- Core of the fold-down handle that pulls a 1.1 kg power supply out of a server.
- Turns on two fixed ears with 3.2 holes. Their outer faces are 35.2 apart.
- Datum: the pivot axis, midway between the ears. A flat fan guard lies 4.7 in front of the axis, and the case ends 20 below it. Neighbours allow 20.5 to each side.
- Hangs down at rest and swings out 90 degrees for pulling.
- Worst load: 100 N straight out, spread over the cross bar.
- A plastic grip of 7 x 6 section surrounds the cross bar and bends with it.
- Indoor air, bare hands. 100,000 a year.

A U of stainless 304 strip, 1.2 x 5, gives two arms and a cross bar in one bent piece. It needs no coating where hands rub it. A progressive die makes it.

The arms pass outside the ears with 0.2 play on each side, so the bail is 38 wide overall. The cross bar's middle lies 16.5 below the axis, which leaves room for the grip above the case's lower edge. The arm ends are rounded about the pivots.

Each arm carries 50 N. Beside its 2.1 hole, for the shank of a shoulder rivet, that is 50 / (2.9 x 1.2) = 14 MPa.

The cross bar is the harder case. Alone it would see 100 x 36.8 / 8 = 460 N mm, or 380 MPa, and bend for good. The grip is about twice as stiff as the strip, which leaves roughly 130 MPa in the steel. The inside bend radius is 1.5, more than the strip's thickness.

CAD program (OpenSCAD, mm):

```openscad
// Handle bail.

$fn = 96;

EAR_X = 17.6;
EAR_PLAY = 0.2;
BAIL_T = 1.2;
BAIL_W = 5;
BAIL_DROP = 16.5;
BAIL_R = 1.5;
BAIL_HOLE = 2.1;
BAIL_X = EAR_X + EAR_PLAY + BAIL_T;

inner_x = BAIL_X - BAIL_T;
outer_z = -BAIL_DROP - BAIL_T / 2;
inner_z = -BAIL_DROP + BAIL_T / 2;
outer_r = BAIL_R + BAIL_T;
eps = 0.01;

// U-shaped area with rounded lower corners
module u_area(half_x, bottom_z, r, top_z) {
    hull() {
        for (side = [-1, 1])
            translate([side * (half_x - r), bottom_z + r])
                circle(r);
        translate([-half_x, 0])
            square([2 * half_x, top_z]);
    }
}

// bent strip
module strip() {
    rotate([90, 0, 0])
        linear_extrude(BAIL_W + 2 * eps, center = true)
            difference() {
                u_area(BAIL_X, outer_z, outer_r, BAIL_W / 2 + eps);
                u_area(inner_x, inner_z, BAIL_R, BAIL_W / 2 + 2 * eps);
            }
}

// round ends with the pivot holes
module side_outline() {
    difference() {
        hull() {
            circle(BAIL_W / 2);
            translate([-BAIL_W / 2, outer_z - 1])
                square([BAIL_W, 1]);
        }
        circle(BAIL_HOLE / 2);
    }
}

intersection() {
    strip();
    rotate([90, 0, 90])
        linear_extrude(2 * (BAIL_X + 1), center = true)
            side_outline();
}
```
